One end of a winch drum runs in a ball bearing, the other on a gearbox with bearings of its own. The plate for the ball bearing's end is wanted, 100 a year.

From the drum's axis, x toward the rope's exit, y up:
- Bearing: 47 mm outside, 12 wide. It takes less than half of the rope's 1,550 N and must line up with the gearbox.
- Cast housing: M8 threads at (±115, ±120), 6 mm dowels at (-50, -139) and (30, 139). Its rim measures 297 x 307 mm, corners cut by 45 mm along each side.
- A 2.5 mm plastic cover slips over the plate, flush with that rim, leaning in by 3°. Its M4 screws come from above and below at x = ±75.
- Two 10 mm guide rods end in the plate at (±25, -100).
- A limit switch stands over the shaft: M5 screws at x = ±48, y = 0.
- Leads pass near (-45, 108).
- To fit a new rope, a hand must reach the top of the drum on the exit side.

Everything here is a hole in one flat plane, so the part is a plate: 12.7 mm 6061-T6, laser-cut, then finished on the mill. The thickness holds the full width of the 12 mm bearing and gives the M4 cover screws a thread in the edge.

Alignment matters most, since the gearbox will not forgive a drum held askew. Bearing seat, dowel holes and rod holes are therefore cut in one set-up. The seat is 46.98 mm, a light press. The dowel holes are 6.03 mm, so the plate slides on and off. The M8 holes have 1 mm of play and only clamp.

The outline is 289.5 x 299.5 mm. That allows for the cover's wall and its lean, and leaves a gap of 0.55 mm a side. A plastic cover of this size can easily come out 0.5 mm small, and with a gap of only 0.05 mm a side it would then jam about 4 mm short of its place.

The hand goes through a window of 100 x 70 mm, centred on (32, 85), with 20 mm corners. The turning drum can draw fingers in under the rope, so the hand goes in only while the motor is switched off. Over 26 mm of metal remain between the window and the bearing, which carries under 0.8 kN. Leads have a 26 mm hole.

The model, in OpenSCAD:

```openscad
// Bearing plate. A new rope is fed in at its exit and inched round the drum; between moves, with the motor switched off and the cover removed, a hand leads it through the window.

$fn = 96;
eps = 0.01;

T13 = 12.7;
M4_PITCH = 0.7;
M8_CLEAR = 9;
LIGHT = 0.02;

HOIST_W = 300;
HOIST_H = 310;
HOIST_CLIP = 46;
HOIST_L = 88;
HOIST_BOLTS = [for (i = [-1, 1], j = [-1, 1]) [i * 115, j * 120]];
HOIST_DOWELS = [[-50, -139], [30, 139]];
HAND_WINDOW = [32, 85];
COVER_WALL = 2.5;
COVER_DRAFT = 3;
COVER_HOLES = [for (x = [-75, 75], side = [-1, 1]) [x, side]];
DRUM_BEARING = [25, 47, 12];
ROD_X = 25;
ROD_Y = -100;
LIMIT_HOLES = [[-48, 0], [48, 0]];
CABLE_WAY = [-45, 108];

CENTRE = [[0, 0]];
RIM_INSET = HOIST_L * tan(1);
PLATE_INSET = RIM_INSET + COVER_WALL + T13 * tan(COVER_DRAFT) + 0.55;  // the last is the gap, for a cover that comes out small
ROD_HOLES = [[-ROD_X, ROD_Y], [ROD_X, ROD_Y]];
DRUM_SEAT = DRUM_BEARING[1] - LIGHT;
DOWEL_SLIP = 6.03;

function octagon(width, height, clip) =
    let (x = width / 2, y = height / 2)
    [[x, clip - y], [x, y - clip], [x - clip, y], [clip - x, y],
     [-x, y - clip], [-x, clip - y], [clip - x, -y], [x - clip, -y]];

module round_corners(radius) {
    offset(r = radius) offset(delta = -radius) children();
}

module rounded(width, height, radius, centre = [0, 0]) {
    translate(centre)
        round_corners(radius)
            square([width, height], center = true);
}

module holes(d, centres) {
    for (p = centres)
        translate(p) circle(d = d);
}

// Blind tapped hole down from z = 0, drilled three pitches deeper than the thread.
module tap(d, pitch, depth) {
    translate([0, 0, -depth])
        cylinder(d = d, h = depth + eps);
    translate([0, 0, -depth - 3 * pitch])
        cylinder(d = d - pitch, h = depth + 3 * pitch + eps);
}

module hoist_outline(inset, radius) {
    round_corners(radius)
        polygon(octagon(HOIST_W - 2 * inset, HOIST_H - 2 * inset, HOIST_CLIP - inset * (2 - sqrt(2))));
}

// The outline with holes for bolts, dowels and leads, and M4 in the edge for the cover.
module hoist_plate() {
    difference() {
        linear_extrude(T13)
            difference() {
                hoist_outline(PLATE_INSET, 7);
                holes(M8_CLEAR, HOIST_BOLTS);
                holes(DOWEL_SLIP, HOIST_DOWELS);
                holes(26, [CABLE_WAY]);
            }
        for (h = COVER_HOLES)
            translate([h[0], h[1] * (HOIST_H / 2 - PLATE_INSET), T13 / 2])
                rotate([-90 * h[1], 0, 0])
                    tap(4, M4_PITCH, 10);
    }
}

difference() {
    hoist_plate();
    translate([0, 0, -eps])
        linear_extrude(T13 + 2 * eps) {
            rounded(100, 70, 20, HAND_WINDOW);
            holes(DRUM_SEAT, CENTRE);
            holes(10.1, ROD_HOLES);
            holes(5, LIMIT_HOLES);
        }
}
```
